A vacuum drying oven is pumped out through one fitting in the back wall of its welded stainless chamber. This part is that fitting.

- Wall: 4 mm thick, with a 20.2 mm hole. The joint must be tight on the inner face, and may reach 250 °C.
- Outside: takes a 16 × 1.5 mm tube with a cutting ring and an M24 × 1.5 nut, to ISO 8434-1, S series. The fitting's mouth lies 28 mm from the wall's outer face.
- Inside: condensate runs down the wall and must not run into the pump line.
- Room inside: a shelf's underside lies 11 mm above the hole's axis, and a shelf rail 15 mm to its left.
- The passage must not be narrower than the tube's bore.
- It meets vacuum, water vapour and traces of ethanol.
- 300 a year.

The stub has to join tube to wall without a leak and keep running water out of the pump.

I turn it from 304 bar, which welds to the chamber and stands the vapour. Thread and 24° cone are cut in one chucking, so the cutting ring seats true to the thread.

- **Nose.** It stands 10 mm into the chamber, so water on the wall runs round it instead of into the bore. At 17 mm outside it passes 2.5 mm under the shelf.
- **Spigot and collar.** The 20 mm spigot fills the hole and ends level with the wall's inner face. Round the nose it leaves a shoulder 1.5 mm wide for the inner weld. A 26 mm collar stops against the outside and sets the depth.
- **Bore.** 13 mm, the same as the tube: 16 − 2 × 1.5.
- **Neck.** 21 mm, below the thread's root, so the threading tool can run out.

CAD program (OpenSCAD, mm):

```openscad
// Suction stub. Its nose stands into the chamber, so that what runs down the wall stays out of the pump.

$fn = 96;
eps = 0.01;

WALL = 4;
TUBE_D = 16;
TUBE_WALL = 1.5;
TUBE_THREAD = 24;
STUB_L = 28;
STUB_SPIGOT = 20;
TUBE_BORE = TUBE_D - 2 * TUBE_WALL;
CONE_ANGLE = 24;
CONE_MOUTH = 18.3;
SOCKET = 8.5;
SUCTION_NOSE = 10;

tip = -WALL - SUCTION_NOSE;

// Half section through points of (diameter, z)
module profile(points) {
    polygon([for (p = points) [p[0] / 2, p[1]]]);
}

// The cone and socket of an ISO 8434-1 fitting whose mouth looks up
module cone_seat(tube, mouth) {
    socket = tube + 0.1;
    floor_z = mouth - SOCKET;
    cone_end = mouth - (CONE_MOUTH - socket) / 2 / tan(CONE_ANGLE / 2);
    profile([
        [0, mouth + eps], [CONE_MOUTH, mouth + eps], [CONE_MOUTH, mouth],
        [socket, cone_end], [socket, floor_z], [0, floor_z]
    ]);
}

// A weld-in compression fitting: spigot, collar, neck and thread
module stub(spigot, thread, tube, passage) {
    collar = 6;
    neck = STUB_L - 12;
    difference() {
        profile([
            [passage, 1 - WALL], [passage + 2, -WALL],
            [spigot - 1, -WALL], [spigot, 0.5 - WALL], [spigot, 0],
            [spigot + 6, 0], [spigot + 6, collar - 0.5], [spigot + 5, collar],
            [thread - 3, collar], [thread - 3, neck - 1.5],
            [thread, neck], [thread, STUB_L - 1], [thread - 2, STUB_L],
            [passage, STUB_L]
        ]);
        cone_seat(tube, STUB_L);
    }
}

module nose() {
    profile([
        [TUBE_BORE, tip + 0.5], [TUBE_BORE + 1, tip],
        [TUBE_D, tip], [TUBE_D + 1, tip + 0.5],
        [TUBE_D + 1, 0], [TUBE_BORE, 0]
    ]);
}

rotate_extrude()
    union() {
        stub(STUB_SPIGOT, TUBE_THREAD, TUBE_D, TUBE_BORE);
        nose();
    }
```
